We need one contact tip for both ends of a breaker's moving blades, 24 in each breaker and 14,400 a year. With heights from the blades' hinge axis, it sits on a copper face between 78 and 103 at the upper end, and at the lower end on a copper wall between −15 and 12.5, where 6 mm separates the wall from the blade; the blade's own tips, 8 wide, 14 high and 3 thick with 0.2 of side play, are centred at heights 85 and 7. Each tip carries 300 A continuously (1200 A over four blades) under 285 N at the top or 425 N at the bottom, separate contacts take the arc, and the blades can follow 2 mm of wear.

These tips carry current for years but don't break the arc, so low contact resistance matters more than resistance to burning. Silver-nickel gives that, and welds less readily than pure silver. A plain block of 10 x 12 x 3 can be pressed and sintered to shape, without waste of silver, and 14,400 a year, though only a few days' work for a press, are enough to repay so simple a tool.

The thickness follows from the lower end: 6 mm of gap less 3 mm of moving tip leaves 3. If all 2 mm of wear fell on this tip, 1 mm would still cover the copper.

At 10 wide it stands 1 mm past the moving tip on each side, more than the 0.2 of play. At 12 high it fits both seats. Centred on the hinge axis at the lower end, it overlaps the moving tip by 6 mm, so the same piece serves there too.

CAD program (CadQuery, mm):

```python
"""Fixed main tip. Its contact face is at x = 0 and its back, on the copper, at x = 3.
y points up from the tip's middle, which sits 85 above the hinge axis at the upper end and level with it at the lower."""

import cadquery as cq

STUD_T = 12
TIP_T = 3
MAIN_T = 8

wide = MAIN_T + 2
high = STUD_T

result = cq.Workplane("XY").box(TIP_T, high, wide, centered=(False, True, True))
```
